Each wrist joint of a bar robot needs a removable cover over its electronics, proof against splashes to IP54 and against knocks from bottles. With z along the joint's axis and x toward its side port, the housing is 76 mm across, and its rim is a plane at z = 26 mm on the axis that rises by 18° toward +x; inside the rim runs a rebate 71.7 mm across and 4.3 mm deep, which on the low side runs out in a flat ledge at z = 15 mm, and a 2 mm foam gasket goes between the parts. Three posts with M3 threads end at z = 49.6 mm, 28 mm from the axis at 60°, 180° and 300°, wires bow up to about the same height, and 4,500 covers are needed a year.

At 4,500 a year a mould pays, and PC-ABS takes knocks better than plain ABS. The walls are 2 mm from half height up. Below that they thicken to about 3 mm above the bead and 4.3 mm through it, since the core must draw out past the tongue. So thick a rim cools last and can sink, and the mould is to be gated there. The cap follows the slanted rim, so above the gasket it is about 41 mm deep on one side and 16 mm on the other, under a flat top at z = 56 mm that leaves room for the wires.

The three posts set the height. Each screw sits in a sunk well with a 2 mm floor that lands on its post, so tightening cannot crush the foam. The gap at the rim stays 1.5 mm along the axis, which squeezes the gasket by 29 %.

The gasket seals only the rim. The three screw holes lie inside it and open into the electronics; under bare heads nothing would seal them, and the cap would miss IP54. Each screw therefore gets a soft sealing washer under its head, 3 mm inside, 6 mm outside and 0.5 mm thick, for which the 6.6 mm well has room. A button head, 5.7 mm across, presses it down all round the 3.4 mm hole, on a ring 1.15 mm wide, and an M3 x 8 screw still goes 5.5 mm into its post.

Foam cannot take a sideways blow. A tongue 2.5 mm deep therefore stands in the housing's rebate with 0.15 mm of play and passes the blow to the metal. On the deep side the ledge leaves it no depth: it grows shallower and leaves the rebate 35° short of -x on each side. A blow from the port's side therefore meets only its ends, and the three screws share it. A bevelled bead runs round the rim, 0.8 mm proud of the housing.

Everything draws along the axis: the shoulder narrows toward the top, and the wells open outward. Five ribs, 0.4 mm proud, and a raised panel lie on the deep side.

The model, in CadQuery:

```python
"""Small cap."""

import math
import cadquery as cq

BARREL = 76
RIM, SLOPE, TOP, INSET, CAP_WALL, TONGUE, POSTS = 26, 18, 56, 13, 2, 1.2, 28  # slanted rim, cap and its screws
LEDGE, ROOM_D = 15, 69
STANDOFFS = (25, 25, 25)  # on the drive board
GASKET_GAP = 1.5
CAP_TONGUE_H = 2.5
REBATE_R = 1.5
BEAD = (0.8, 3.5, 0.4)  # the band round the cap's rim: out, high, its bevel
CROWN = ((0, 0), (0.25, 0.06), (0.5, 0.13), (0.72, 0.23), (0.88, 0.4), (0.965, 0.66), (1, 1))  # a cover's shoulder: share of height, share of inset
WELL_D, WELL_FLOOR = 6.6, 2  # sunk seats of the cover screws, each with a soft sealing washer 3 x 6 x 0.5 under its head
POST_ANGLES = (60, 180, 300)
RIB_ANGLES, RIB_W, RIB_H = (115, 150, 180, 210, 245), 5, 0.4  # down the deep side of the small cap
PANEL_ANGLE, PANEL_W, PANEL_TOP = 165, 18, 33  # a raised panel between two of the ribs
PLATE_T = 5
BOARD_T, SPACER = 1.6, 3
SCREW_CLEAR = 3.4
BOARD_TOP = LEDGE + PLATE_T + SPACER + BOARD_T


def sin(angle):
    return math.sin(math.radians(angle))


def cos(angle):
    return math.cos(math.radians(angle))


def tan(angle):
    return math.tan(math.radians(angle))


def polar(radius, angles):
    return [(radius * cos(a), radius * sin(a)) for a in angles]


def slanted(x_radius, y_radius, z, angle):
    """An ellipse round the axis at z, in the plane that rises toward +X."""
    return cq.Wire.makeEllipse(
        x_radius,
        y_radius,
        cq.Vector(0, 0, z),
        cq.Vector(-sin(angle), 0, cos(angle)),
        cq.Vector(cos(angle), 0, sin(angle)),
    )


def turned(*outside):
    """A solid turned about Z from rows of (diameter, z)."""
    points = [(0, outside[0][1]), *[(d / 2, z) for d, z in outside], (0, outside[-1][1])]
    return cq.Workplane("XZ").polyline(points).close().revolve(360, (0, 0, 0), (0, 1, 0))


def rim_cone(*rows):
    """Round as seen along the axis, between planes that slant with the rim: (radius, height over the rim)."""
    sections = [slanted(r / cos(SLOPE), r, RIM + height, SLOPE) for r, height in rows]
    return cq.Workplane(obj=cq.Solid.makeLoft(sections, True))


def cap_dome(wall=0, proud=0):
    """The cap's outer body; with a wall, the room under it; standing proud, the crest of ribs that fade into its shoulder."""
    sections = []
    low = RIM + GASKET_GAP + (-0.5 if wall else 0.5)
    for share, inset in CROWN:
        lean = math.degrees(math.atan(tan(SLOPE) * (1 - share)))
        r = BARREL / 2 - 0.1 - wall * (1 - 0.4 * inset) - inset * INSET + proud * (1 - 6 * inset ** 2)
        sections.append(slanted(r / cos(lean) + 0.001, r, low + share * (TOP - wall - low), lean))
    return cq.Workplane(obj=cq.Solid.makeLoft(sections))


def cap_seats():
    """Where the cap rests on its three standoffs."""
    return [(x, y, BOARD_TOP + length) for (x, y), length in zip(polar(POSTS, POST_ANGLES), STANDOFFS)]


def cap_ribs():
    rib = (
        cq.Workplane("XY")
        .center(BARREL / 2, 0)
        .rect(2 * INSET, RIB_W + TOP * tan(1))
        .extrude(TOP, taper=1)
    )
    ribs = (
        cq.Workplane("XY")
        .box(INSET, PANEL_W, PANEL_TOP, centered=(True, True, False))
        .translate((BARREL / 2, 0, 0))
        .rotate((0, 0, 0), (0, 0, 1), PANEL_ANGLE)
    )
    for angle in RIB_ANGLES:
        ribs = ribs.union(rib.rotate((0, 0, 0), (0, 0, 1), angle))
    return ribs.intersect(cap_dome(proud=RIB_H))


def screw_well():
    """What a cover screw's sunk seat takes out of a moulding."""
    return turned((SCREW_CLEAR, 0), (SCREW_CLEAR, WELL_FLOOR), (WELL_D, WELL_FLOOR), (WELL_D + 1.6, WELL_FLOOR + 15))


def screw_boss():
    return turned((WELL_D + 2.6, 0), (WELL_D + 4.4, WELL_FLOOR + 15))


def cap_tongue():
    """Centres the cap and its gasket, and leads a knock from the side into the housing."""
    r = ROOM_D / 2 + TONGUE
    below = cq.Workplane("XY").circle(BARREL).extrude(LEDGE + REBATE_R)
    return rim_cone(
        (r - 0.35, -CAP_TONGUE_H), (r - 0.03, 0.7 - CAP_TONGUE_H), (r + 0.03, GASKET_GAP + 0.2)
    ).cut(below)


def cap_outside():
    r, top = BARREL / 2 + BEAD[0], GASKET_GAP + BEAD[1]
    body = (
        cap_dome()
        .union(rim_cone((r, GASKET_GAP), (r - 0.1, top - 2 * BEAD[2]), (r - 0.1 - BEAD[2], top)))
        .union(cap_tongue())
        .union(cap_ribs())
    )
    for seat in cap_seats():
        body = body.cut(screw_well().translate(seat))
    return body


def cap_room():
    r, low = ROOM_D / 2, -CAP_TONGUE_H - 1
    room = (
        cap_dome(CAP_WALL)
        .union(rim_cone((r + 0.5, low - 1), (r + 0.5, GASKET_GAP - 0.3)))
        .intersect(rim_cone((r + 0.1, low), (r + 0.1 - TOP * tan(1), low + TOP)))  # the wall thickens down to the tongue
    )
    for seat in cap_seats():
        room = room.cut(screw_boss().translate(seat))
    return room


result = cap_outside().cut(cap_room())
```
